- Holds the potting resin round a linear motor's coils until it sets, then stays on as the motor's skin. 400 a year.
- Datum: the tooth tips, at the core's middle.
- Six iron teeth, 5 x 28 mm at 14 mm pitch, must end level with the cup's underside; the covered magnets pass 0.7 mm below. The core is 90 mm long, and its end teeth stop 3 mm up.
- Coils, wires and a circuit board reach 19.9 mm to the front and 20.1 mm to the back. The coils' bobbins start 0.8 mm above the tooth tips.
- A cable comes down into the resin on the left, up to 62 mm from the middle.
- Guide blocks stand 22.5 mm to either side. The carriage ends 71.5 mm to the left and 48.5 mm to the right.
- Resin must cover the coils, 16 mm up, but stay out of slots that start 19.4 mm up.

Between the board at 20.1 mm and the guide blocks at 22.5 mm there is room only for a thin wall. The cup is 44 mm wide at the rim with 1 mm walls, which clears the blocks by 0.5 mm. It is 112 mm long and set off to the left, where the cable comes in.

At 19 mm high the rim ends below the core's slots, so even a full cup cannot flood them.

The floor is 0.8 mm thick. Six slots of 5.3 x 28.6 mm let the teeth through to its underside and centre the cup on them. Tape underneath shuts the slots during pouring. The shorter end teeth stand clear above the floor.

Glass-filled PA6 is moulded in this thin shape without slides: the mould parts at the rim, the walls have 0.6° of draft, and the core shuts off the slots.

The part in CadQuery (millimetres):

```python
"""Forcer cup. It holds the resin, and stays on as the forcer's skin. Tape under the floor shuts the slots until the resin has set.
The tooth tips lie at z = 0, and the core's middle at x = 11.5, y = 0; x runs to the right."""

import math
import cadquery as cq

CORE_X = 11.5
TOOTH_W = 5
TEETH, SLOT_PITCH = 6, 14
LAMINATION_T = 0.5
LAMINATIONS = 56
STACK = LAMINATION_T * LAMINATIONS  # stacked to height under the bonding press, within 0.25, by a sheet more or less
CUP_L, CUP_W, CUP_H, CUP_R, CUP_X = 112, 44, 19, 2.5, 2.5  # the potting cup, at its rim
CUP_WALL, CUP_FLOOR, CUP_DRAFT, CUP_ROOT_R, CUP_SLOT_PLAY = 1, 0.8, 0.6, 0.4, (0.3, 0.6)


def cup_body(inset, floor, top):
    """The cup's drafted shape between two heights, so far inside its outer wall."""
    inside = inset + (CUP_H - top) * math.tan(math.radians(CUP_DRAFT))
    profile = (
        cq.Sketch()
        .rect(CUP_L - 2 * inside, CUP_W - 2 * inside)
        .vertices()
        .fillet(CUP_R - inside)
    )
    return (
        cq.Workplane("XY", origin=(CUP_X, 0, top))
        .placeSketch(profile)
        .extrude(floor - top, taper=CUP_DRAFT)
        .faces("<Z")
        .edges()
        .fillet(CUP_ROOT_R + CUP_WALL - inset)
    )


def cup_room():
    """The inside of the cup, with the slots in its floor that centre it on the tooth tips."""
    slots = (
        cq.Workplane("XY", origin=(CORE_X, 0, 0))
        .rarray(SLOT_PITCH, 1, TEETH, 1)
        .rect(TOOTH_W + CUP_SLOT_PLAY[0], STACK + CUP_SLOT_PLAY[1])
        .extrude(CUP_FLOOR)
        .edges("|Z")
        .fillet(CUP_ROOT_R)
    )
    return cup_body(CUP_WALL, CUP_FLOOR, CUP_H).union(slots)


outside, room = cup_body(0, 0, CUP_H), cup_room()

result = outside.cut(room)
```
